A gloved hand turns this soft outer layer of a clamp handle with up to 5 N m, and it should be 28 to 35 mm across at its widest and at least 100 mm long. It surrounds a PP core that tapers from 19 mm at the front face to 16.5 mm at 112 mm behind it, with four equally spaced rows of flared ribs that stand 0.2 mm proud of the surface, in pockets of the mould: ovals 10.5 x 5.4 mm centred 9, 22.5 and 36 mm behind the face, and a strip 7.9 narrowing to 6.4 mm wide at the surface, its round ends centred 60 and 98.5 mm behind the face. The front must leave the core free to stop against a 20 mm boss, chamfered to 18.8 mm across at its end, and we need 5,000 a year.

Moulding TPE straight over the core saves an assembly step, and the ribs carry the torque, so the joint doesn't rely on adhesion alone.

The outline follows the hand. It swells behind the front face, narrows to a waist of about 25.4 mm for finger and thumb, then steps up to 31 mm for the palm and falls gently to the tail. At 115 mm long it covers the core's end by 3 mm. Over most of its length the layer is about 4 to 6.5 mm thick.

Between the rib rows, each of the four sides has twelve cross grooves for grip, 1.2 mm wide and 0.8 mm deep. They are cut straight across, not round the handle, so a two-part cavity opens without tearing them.

The front face ends flush with the core, and the boss meets the hard core, not the soft layer.

The model, in CadQuery:

```python
"""Handle grip."""

from math import radians, sqrt, tan
import cadquery as cq

HANDLE_R, HANDLE_L = 15.5, 115
NOSE, COLLAR, WAIST, SHOULDER, TAIL = (12, 0), (HANDLE_R, -8), (12.5, -45), (HANDLE_R, -51), (12.5, -HANDLE_L)
BLENDS = {NOSE: 2, COLLAR: 8, WAIST: 10, SHOULDER: 2, TAIL: 6}
STRIP_ENDS = ((4.2, -60), (3.5, -98.5))
OVAL_L, OVAL_W, OVAL_Z, OVAL_PITCH, OVALS = 10.5, 5.4, -22.5, 13.5, 3
GROOVE_W, GROOVE_DEPTH, GROOVE_PITCH = 1.2, 0.8, 5.7
GROOVE_SETS = ((-20, 4), (-63, 8))  # first z, count
ROWS = 4
RIB_NECK, RIB_NECK_R, RIB_FLARE = 4.5, 11.5, 26
CORE_D, CORE_TAIL_D, CORE_L, CORE_FLOOR = 19, 16.5, 112, 3.5

# the arc behind the shoulder leaves it parallel to the axis and ends at the tail
ARC_DROP, ARC_L = SHOULDER[0] - TAIL[0], SHOULDER[1] - TAIL[1]
ARC_R = (ARC_DROP**2 + ARC_L**2) / (2 * ARC_DROP)
ARC_CENTER = cq.Vector(SHOULDER[0] - ARC_R, SHOULDER[1])


def crest_radius(z):
    """Radius of the handle at z, on the cone ahead of the waist or on the arc behind the shoulder."""
    if z > WAIST[1]:
        return COLLAR[0] + (WAIST[0] - COLLAR[0]) * (z - COLLAR[1]) / (WAIST[1] - COLLAR[1])
    return ARC_CENTER.x + sqrt(ARC_R**2 - (z - ARC_CENTER.y) ** 2)


def arc_blend(corner, line_end, side):
    """Start on the line, middle and end on the long arc of the blend at a corner; side 1 is left of the line."""
    radius = BLENDS[corner]
    along = (cq.Vector(*line_end) - cq.Vector(*corner)).normalized()
    inward = cq.Vector(-along.y, along.x) * side
    start = cq.Vector(*corner) + inward * radius
    offset = start - ARC_CENTER
    b = offset.dot(along)
    c = offset.dot(offset) - (ARC_R - radius) ** 2
    center = start + along * (-b - sqrt(b**2 - c))
    outward = (center - ARC_CENTER).normalized()
    middle = center + (outward - inward).normalized() * radius
    return center - inward * radius, middle, center + outward * radius


def handle_outline():
    shoulder_line, shoulder_mid, shoulder_arc = arc_blend(SHOULDER, WAIST, 1)
    tail_line, tail_mid, tail_arc = arc_blend(TAIL, (0, -HANDLE_L), -1)
    middle = (SHOULDER[1] + TAIL[1]) / 2
    half = (
        cq.Sketch()
        .segment(tail_line, cq.Vector(0, -HANDLE_L))
        .segment((0, 0))
        .segment(NOSE)
        .segment(COLLAR)
        .segment(WAIST)
        .segment(shoulder_line)
        .arc(shoulder_line, shoulder_mid, shoulder_arc)
        .arc(shoulder_arc, cq.Vector(crest_radius(middle), middle), tail_arc)
        .arc(tail_arc, tail_mid, tail_line)
        .assemble()
    )
    for corner in (NOSE, COLLAR, WAIST):
        half.reset().vertices(cq.selectors.NearestToPointSelector((*corner, 0))).fillet(BLENDS[corner])
    return half.reset()


def core_ribs():
    """One row of the ribs that come up through the grip and key it: a tapered strip and three ovals."""
    (wide, front), (narrow, rear) = STRIP_ENDS
    strip = (
        cq.Workplane("YZ")
        .moveTo(-wide, front)
        .lineTo(-narrow, rear)
        .tangentArcPoint((narrow, rear), relative=False)
        .lineTo(wide, front)
        .tangentArcPoint((-wide, front), relative=False)
        .close()
        .extrude(HANDLE_R + 1)
    )
    ovals = (
        cq.Workplane("YZ", origin=(0, 0, OVAL_Z))
        .rarray(1, OVAL_PITCH, 1, OVALS)
        .slot2D(OVAL_L, OVAL_W, 90)
        .extrude(HANDLE_R + 1)
    )
    # a dovetail keeps the root thin and holds the grip's edges down
    tip, spread = RIB_NECK_R + HANDLE_R, RIB_NECK / 2 + HANDLE_R * tan(radians(RIB_FLARE))
    dovetail = (
        cq.Workplane("XY")
        .polyline([
            (RIB_NECK, -RIB_NECK / 2),
            (RIB_NECK_R, -RIB_NECK / 2),
            (tip, -spread),
            (tip, spread),
            (RIB_NECK_R, RIB_NECK / 2),
            (RIB_NECK, RIB_NECK / 2),
        ])
        .close()
        .extrude(-HANDLE_L)
    )
    return strip.union(ovals).intersect(dovetail)


def core_outside():
    core = (
        cq.Workplane("XZ")
        .polyline([(0, 0), (CORE_D / 2, 0), (CORE_TAIL_D / 2, -CORE_L), (0, -CORE_L)])
        .close()
        .revolve(360, (0, 0, 0), (0, 1, 0))
        .faces("<Z")
        .edges()
        .fillet(CORE_FLOOR)
    )
    ribs = core_ribs()
    for row in range(ROWS):
        core = core.union(ribs.rotate((0, 0, 0), (0, 0, 1), 180 / ROWS + 360 / ROWS * row))
    return core


def handle_outside():
    handle = cq.Workplane("XZ").placeSketch(handle_outline()).revolve(360, (0, 0, 0), (0, 1, 0))
    cuts = [first - i * GROOVE_PITCH for first, count in GROOVE_SETS for i in range(count)]
    grooves = (
        cq.Workplane("XZ")
        .pushPoints([(crest_radius(z) + GROOVE_DEPTH / 2, z) for z in cuts])
        .slot2D(3 * GROOVE_DEPTH, GROOVE_W)
        .extrude(HANDLE_R / 2, both=True)
    )
    for row in range(ROWS):
        handle = handle.cut(grooves.rotate((0, 0, 0), (0, 0, 1), 360 / ROWS * row))
    return handle


result = handle_outside().cut(core_outside())
```
